Two jaw tails of hardened steel must be squeezed together by an aluminium piston moving over them. Your part is the hollow wearing surface between them. Measure from its mouth.

Each tail touches with a crown of 30 mm radius, 5 to 6 mm round the other way. With the jaws open it touches 18.55 mm from the axis, 1.5 inside the mouth. After 45.5 mm of piston travel it touches 8.14 mm from the axis, 43.7 inside. Up to 5.5 mm more travel may follow.

From 1,040 N of thrust, each tail needs at least 1,440 N sideways throughout, and more at the end is welcome. Count on grease, with friction of 0.1. Short travel saves air.

The piston holds the part from 13 mm back, where it is 41 mm across outside; a return spring of 41.9 mm bore surrounds it. With no jaws fitted, the mouth lands on a flat aluminium ring, 37 to 43 mm across. 1,500 a year.

With friction of 0.1, a half angle of 14° turns 520 N per tail into about 1,450 N sideways, just over the need. From 40.3 mm inward the angle drops to 12°, which gives over 1,600 N at the end. A 12° cone throughout would need 52 mm of travel.

With the jaws nearly open, 1,600 N on relative radii of roughly 30 and 7 mm gives some 2,850 MPa, far beyond aluminium. Hence 16MnCr5, turned, case-hardened, and ground on cone and seat in one holding. Manganese phosphate holds the grease, which matters: above a coefficient of 0.21 the 12° cone locks.

The part is 51 mm long, so the crown still bears on it after the extra travel. A 37.04 mm seat, 8 long, presses into a 37 mm hole up to the 41 mm collar. At the mouth the wall thins to about 1.3 mm and would harden right through, so its outside is left soft there.

The part in CadQuery (millimetres):

```python
"""Cone liner.

z runs inward from its mouth. x runs the same way but is 0 at the jaws' pivot; at rest the mouth lies at MOUTH_X.
"""

from math import cos, radians, sin, tan
import cadquery as cq


def sind(angle):
    return sin(radians(angle))


def cosd(angle):
    return cos(radians(angle))


def tand(angle):
    return tan(radians(angle))


LEAD_IN = 0.5
ROOT_R = 0.5  # in the inside corners of hardened pieces
STROKE = 45.5  # to where the edges meet
OVERTRAVEL = 5.5  # the jaws' bending takes 2.6 of it at the rated cut; the rest takes up 0.3 of wear on each edge
STOP_X = 32
JAW_OPEN = 8
CAM_X, CAM_Y, CAM_R = 75, -21.2, 30  # the crown's arc
MOUTH_X = STOP_X + STROKE + OVERTRAVEL
GUIDE_D = 41
ENTRY_ANGLE, CUT_ANGLE = 14, 12
LINER_LENGTH, LINER_WALL = 51, 2.8
LINER_COLLAR, LINER_SEAT_D, LINER_SEAT = 13, 37, 8
LINER_PRESS = 0.04


def cone_apex(opening, angle):
    """x of the apex of a cone of that half angle which touches the tails at that opening."""
    x = CAM_X * cosd(opening) - CAM_Y * sind(opening) + CAM_R * sind(angle)
    y = CAM_X * sind(opening) + CAM_Y * cosd(opening) + CAM_R * cosd(angle)
    return x + y / tand(angle)


ENTRY_APEX = cone_apex(JAW_OPEN, ENTRY_ANGLE) - MOUTH_X
CUT_APEX = cone_apex(0, CUT_ANGLE) + STROKE - MOUTH_X
KNEE = (ENTRY_APEX * tand(ENTRY_ANGLE) - CUT_APEX * tand(CUT_ANGLE)) / (tand(ENTRY_ANGLE) - tand(CUT_ANGLE))


def cone_radius(z):
    return max((ENTRY_APEX - z) * tand(ENTRY_ANGLE), (CUT_APEX - z) * tand(CUT_ANGLE))


seat_r, seat_end = (LINER_SEAT_D + LINER_PRESS) / 2, LINER_COLLAR + LINER_SEAT

liner = (
    cq.Workplane("XZ")
    # the liner's outside, from the mouth
    .moveTo(GUIDE_D / 2 - LEAD_IN / 2, 0)
    .lineTo(GUIDE_D / 2, LEAD_IN)
    .lineTo(GUIDE_D / 2, LINER_COLLAR)
    .lineTo(seat_r + ROOT_R, LINER_COLLAR)
    .tangentArcPoint((seat_r, LINER_COLLAR + ROOT_R), relative=False)
    .lineTo(seat_r, seat_end - 2 * LEAD_IN)
    .lineTo(seat_r - LEAD_IN, seat_end)
    .lineTo(cone_radius(seat_end) + LINER_WALL, seat_end)
    .lineTo(cone_radius(LINER_LENGTH) + LINER_WALL, LINER_LENGTH)
    # its inside, back to the mouth
    .lineTo(cone_radius(LINER_LENGTH), LINER_LENGTH)
    .lineTo(cone_radius(KNEE), KNEE)
    .lineTo(cone_radius(0), 0)
    .close()
    .revolve(360, (0, 0, 0), (0, 1, 0))
)

result = liner
```
